The turning head of a bench printing press stands on a vertical spindle, which is bolted through a hollow steel beam. This part lets the bolted joint be tight without harming the beam.

- The beam is a rectangular tube 75 mm wide and 38 mm high with 2 mm walls. Both walls have a 25 mm hole on the spindle's axis.
- The spindle has a flat shoulder 25 mm across, which stands on this part, and a 16 mm shank that passes down through it.
- Below, an M16 nut pulls up on a washer 30 mm across with a 17 mm bore.
- Clamping force: 10 kN. The head weighs up to 210 N and tips the joint with up to 16 Nm.
- The part must stay fixed and square in the beam when the spindle is taken out.
- 2,000 a year.

The nut's 10 kN must not pass through the tube's thin walls, which would cave in. A solid ring through both walls carries it instead. It is turned from S235, which welds well to the beam.

The body is 24.8 mm across, an easy fit in the 25 mm holes, with a 16.5 mm bore for the shank. That leaves 269 mm² of steel, so 10 kN gives 37 MPa.

A collar, 31 mm across and 2 mm thick, rests on the upper wall. It sets the depth, squares the part for welding and reaches 3 mm beyond the spindle's shoulder, which leaves its rim free for the weld. The total length is 42 mm, so the lower end stands 2 mm below the beam. The 30 mm washer therefore bears on the socket and never touches the wall. It overhangs the body by 2.6 mm all round, so any weld round the lower end must stay less than 2 mm high, or the nut would pull on the weld and the wall.

The model, in OpenSCAD:

```openscad
// Socket. Welded through both walls of the spine, its collar on the upper one, so that the spindle's nut draws up on solid steel.
// Drawn upside down: the collar's upper face lies on z = 0, and the body runs from it toward +z, which is down in the press.

$fn = 96;

spine_h = 38;
spindle_d = 25;
socket_collar = 31;
collar_t = 2;
socket_d = spindle_d - 0.2;
socket_bore = 16.5;
socket_l = spine_h + 2 * collar_t;
eps = 0.01;

module socket() {
    difference() {
        union() {
            cylinder(d = socket_collar, h = collar_t);
            cylinder(d = socket_d, h = socket_l);
        }
        translate([0, 0, -eps])
            cylinder(d = socket_bore, h = socket_l + 2 * eps);
    }
}

socket();
```
